This part holds the outer bearing of the far wheel's shaft on a pallet wrapper and is the only one that locates the shaft endways.

Origin: where shaft and motor axes cross; x outward along the shaft, y toward the motor, z up.
- Bearing 6204 (20 x 47 x 14), outer face at x = 61.
- Deck underside at z = 42.5, with 9 mm holes at x = 51, y = ±18.
- Motor plate's face at y = 48, with 9 mm holes at x = 51, z = ±25 and a 6 mm dowel at z = 0.
- A 2 mm folded grease pan closes the case at z = -42.5 and y = -43, with 4.5 mm holes at x = 51, y = ±18.
- Bevel gear up to x = 40; wheel hub from x = 68.

Loads: 1.7 kN radial in a hard stop; 340 N outward and 170 N inward. Grease inside, floor dust outside. We need 150 a year.

Four neighbours meet here at right angles, so the part is a plain block of S235 flat bar, 91 x 85 x 20 mm, milled, bored and zinc plated. It fills x = 41 to 61, clear of gear and hub.

The 46.98 mm seat grips the bearing lightly. It is bored 14 mm deep from the outer face and leaves a shoulder 3 mm wide, which takes the inward thrust. Outward thrust goes to two washers on M5 threads, 29 mm from the axis. A 15 mm washer there laps the bearing's ring by 2 mm, and its screw head stays short of the hub.

M8 threads, 15 mm deep at the top and 17 mm at the motor's face, carry the wheel and motor loads. A reamed 6 mm hole between the latter fixes the plate's position, on which the gear mesh depends. Two M4 threads hold the pan, and the lower rear edge is rounded by 2.5 mm to clear its fold.

The part in build123d (millimetres):

```python
"""Mirrored bearing block.

The origin lies on the shaft's axis in the block's inner face, which is x = 41 in the brief.
Here +X points away from the motor, +Y up and +Z inward, so the finished block fills Z = -20 to 0.
"""

from collections import namedtuple
from build123d import *

SIDES = (1, -1)
UP = (0, 0, 1)
DOWN = (0, 0, -1)
NEAR = (1, 0, 0)
BACK = (0, 1, 0)
NOSE = (0, -1, 0)
PITCH = {3: 0.5, 4: 0.7, 5: 0.8, 6: 1, 8: 1.25, 10: 1.5, 12: 1.75}
DECK_T = 12
DECK_TOP = 117
DECK_UNDER = DECK_TOP - DECK_T
AXLE_Z = 62.5
BLOCK_T = 20
BLOCK_FRONT = 48
BLOCK_REAR = 43
PAN_T = 2
BLOCK_HALF = DECK_UNDER - AXLE_Z
BLOCK_SCREW = 18
PLATE_SCREW = 25
DOWEL = (6, 20)
SHAFT_BEARING = (20, 47, 14)
BLOCK_SEAT = SHAFT_BEARING[1] - 0.02
RETAINER_R = 29
Drilled = namedtuple("Drilled", "at along d depth tap pitch sink ream blind", defaults=(0, 0, 0, 0, False))


def tapped(size, points, along, depth, blind=False, pitch=None):
    """Tapped holes; a blind one is drilled three pitches deeper than its thread."""
    pitch = pitch or PITCH[size]
    return [Drilled(p, along, round(size - pitch + 0.01, 1), depth, size, pitch, blind=blind) for p in points]


def plain(d, points, along, depth, ream=False):
    return [Drilled(p, along, d - ream * (0.5 if d > 13 else 0.2), depth, ream=d * ream) for p in points]


def doweled(d, points, along, depth):
    """Blind reamed holes."""
    return [h._replace(blind=True) for h in plain(d, points, along, depth, ream=True)]


def drilled_to(h):
    """Where a blind hole's drill point begins."""
    return h.depth + (3 * h.pitch or 0.5)


def at(point=(0, 0, 0), way=UP, x_dir=None):
    return Location(Plane(point, x_dir=x_dir, z_dir=way))


def profile(*points):
    """A half section (radius, height) to revolve about Z."""
    with BuildSketch(Plane.XZ) as half:
        Polygon(*points)
    return half.sketch


def hole_form(h):
    r = (h.tap or h.ream or h.d) / 2
    mouth = [(0, 0), (h.sink / 2, 0), (r, r - h.sink / 2)] if h.sink else [(0, 0), (r, 0)]
    end = drilled_to(h)
    floor = [(h.d / 2, -h.depth), (h.d / 2, -end), (0, -end - 0.3 * h.d)] if h.blind else [(0, -h.depth)]
    with BuildPart() as form:
        revolve(profile(*mouth, (r, -h.depth), *floor), Axis.Z)
    return form.part


def drill(holes):
    add([at(h.at, -Vector(h.along)) * hole_form(h) for h in holes], mode=Mode.SUBTRACT)


BLOCK_FRONT_HOLES = tapped(8, [(-BLOCK_FRONT, s * PLATE_SCREW, BLOCK_T / 2) for s in SIDES], NEAR, 17, blind=True)
BLOCK_DOWEL_HOLES = doweled(DOWEL[0], [(-BLOCK_FRONT, 0, BLOCK_T / 2)], NEAR, DOWEL[1] / 2 + 1)
BLOCK_HOLES = (BLOCK_FRONT_HOLES + BLOCK_DOWEL_HOLES + tapped(8, [(s * BLOCK_SCREW, BLOCK_HALF, BLOCK_T / 2) for s in SIDES], NOSE, 15, blind=True)
               + tapped(4, [(s * BLOCK_SCREW, -BLOCK_HALF, BLOCK_T / 2) for s in SIDES], BACK, 8, blind=True))
LOCATING_HOLES = BLOCK_HOLES + tapped(5, [(s * RETAINER_R, 0, BLOCK_T) for s in SIDES], DOWN, 11, blind=True)


def block_blank():
    with BuildPart() as blank:
        with BuildSketch() as side:
            Polygon((-BLOCK_FRONT, -BLOCK_HALF), (BLOCK_REAR, -BLOCK_HALF), (BLOCK_REAR, BLOCK_HALF), (-BLOCK_FRONT, BLOCK_HALF))
            fillet(side.vertices().group_by(Axis.X)[-1].sort_by(Axis.Y)[0], PAN_T + 0.5)
        extrude(amount=BLOCK_T)
    return blank.part


def make_bearing_block():
    """Holds the bearing behind the bevel wheel, which alone locates the shaft: between a shoulder and two screwed washers that take the gear's thrust."""
    seat, floor = BLOCK_SEAT / 2, BLOCK_T - SHAFT_BEARING[2]
    with BuildPart() as bearing_block:
        add(block_blank())
        revolve(profile((0, 0), (seat - 3, 0), (seat - 3, floor), (seat, floor), (seat, BLOCK_T - 0.5), (seat + 0.5, BLOCK_T), (0, BLOCK_T)), Axis.Z, mode=Mode.SUBTRACT)
        drill(LOCATING_HOLES)
    return bearing_block.part


with BuildPart() as bearing_block:
    add(mirror(make_bearing_block(), Plane.XY, mode=Mode.PRIVATE))

result = bearing_block.part
```
